This plate carries the pick-up arms and sprue gripper of a robot tool. All positions are from the middle of its lower front edge. Behind it lies a wrist bracket, 65 mm wide and from 24 to 89 mm up. It is joined by an M6 screw from the front at 25 mm right, 55 up, an M6 screw from behind at 25 mm left, 55 up, and two 4 mm dowels 16 mm to each side, 82 up, which stand 3 mm into the plate. Two M5 countersunk screws with 11.2 mm heads, on the centre line at 45 and 65 up, must pass through the plate to hold the bracket to the wrist. Each arm is clamped by one M5 screw at 15 up, anywhere from 37.5 to 79.5 mm out, and twists the plate with 2 N·m. The gripper's hanger takes two M4 screws 8 mm to each side, 28 up. Build 300 a year.

The arms need a wide, low bar and the bracket a narrow, high face, so the plate is an inverted T: a crossbar of 180 × 30 mm and an upright 65 mm wide, 160 mm high overall. It is milled from 6 mm 7075-T6 in one set-up, with 10 mm fillets in the inner corners.

One slot of 164 × 5.5 mm lets both arm screws slide. It leaves a 12.25 mm strip above and below. The slot also runs under the upright, so only the upper strip joins it directly. With both arms loaded alike, that strip carries each arm's whole 2 N·m, and the shear stress is 2000/(0.246 × 12.25 × 6²) = 18 N/mm². 7075-T6 yields in shear at about 290 N/mm².

Two 14 mm holes let the countersunk heads through. The dowel holes are reamed 3.8 mm deep from behind, so the front stays closed. The left M6 hole is threaded, because its screw comes from the rear. Four more 6.6 mm holes and two upright slots near the top are spare.

The model, in build123d:

```python
"""T-plate."""

from build123d import *

CLEAR = {3: 3.4, 4: 4.5, 5: 5.5, 6: 6.6}
REAM_STOCK = 0.2
RUN_FIT = PRESS_FIT = 0.03  # reamed hole over, or under, a bought pin
PIN_LEAD = 0.3
PLATE_T, BAR_L, BAR_H, POST_W, POST_H, PLATE_R, PLATE_FILLET = 6, 180, 30, 65, 160, 3, 10
BAR_SLOT_L, BAR_SLOT_W, BAR_SLOT_Z = 164, 5.5, BAR_H / 2
TOP_SLOT_X, TOP_SLOT_Z, TOP_SLOT_L, TOP_SLOT_W = 10, 143, 23, 6.6
SIDE_X, SIDE_Z = 25, (35, 55, 75)
BACK_SCREW = (-SIDE_X, SIDE_Z[1])
SIDE_HOLES = [(x, z) for x in (-SIDE_X, SIDE_X) for z in SIDE_Z if (x, z) != BACK_SCREW]
ACCESS_D, ACCESS_Z = 14, (45, 65)
TONGUE_HOLES = [(x, 28) for x in (-8, 8)]
DOWELS = [(x, 82) for x in (-16, 16)]
DOWEL_D = 4
DOWEL_REAM, DOWEL_DRILL = 3.8, 4.4  # depths of their blind holes
HIGH = (Align.CENTER, Align.CENTER, Align.MAX)
Y = Vector(0, 1, 0)


def facing(at, out):
    """A place at a point, with its z axis along out."""
    return Plane(origin=at, z_dir=out).location


def bored(places, d, depth):
    """Flat-bottomed holes under the places."""
    with Locations(*places):
        Cylinder(d / 2, depth, align=HIGH, mode=Mode.SUBTRACT)


def sunk(places, d, wide, deep=None):
    """Chamfers or countersinks on holes of d."""
    with Locations(*places):
        Cone(d / 2, d / 2 + wide, deep or wide, align=HIGH, mode=Mode.SUBTRACT)


def pin_holes(places, d, depth):
    """Reamed holes with a lead-in."""
    bored(places, d, depth)
    sunk(places, d, PIN_LEAD)


with BuildPart() as plate:
    with BuildSketch(Plane.XZ) as outline:
        Rectangle(BAR_L, BAR_H, align=(Align.CENTER, Align.MIN))
        Rectangle(POST_W, POST_H, align=(Align.CENTER, Align.MIN))
        inner = [v for v in outline.vertices() if abs(v.Y - BAR_H) < 0.01 and abs(v.X) < POST_W]
        outer = [v for v in outline.vertices() if v not in inner]
        fillet(inner, PLATE_FILLET)
        fillet([v for v in outline.vertices() if any((v.center() - o.center()).length < 0.01 for o in outer)], PLATE_R)
        with Locations((0, BAR_SLOT_Z)):
            SlotOverall(BAR_SLOT_L, BAR_SLOT_W, mode=Mode.SUBTRACT)
        with Locations((-TOP_SLOT_X, TOP_SLOT_Z), (TOP_SLOT_X, TOP_SLOT_Z)):
            SlotOverall(TOP_SLOT_L, TOP_SLOT_W, rotation=90, mode=Mode.SUBTRACT)
    extrude(amount=-PLATE_T)
    back = lambda points: [facing((x, PLATE_T, z), Y) for x, z in points]
    bored(back((0, z) for z in ACCESS_Z), ACCESS_D, PLATE_T)
    bored(back(SIDE_HOLES), CLEAR[6], PLATE_T)
    bored(back([BACK_SCREW]), 6, PLATE_T)
    bored(back(TONGUE_HOLES), 4, PLATE_T)
    pin_holes(back(DOWELS), DOWEL_D + RUN_FIT, DOWEL_REAM)
    bored(back(DOWELS), DOWEL_D - REAM_STOCK, DOWEL_DRILL)

result = plate.part
```
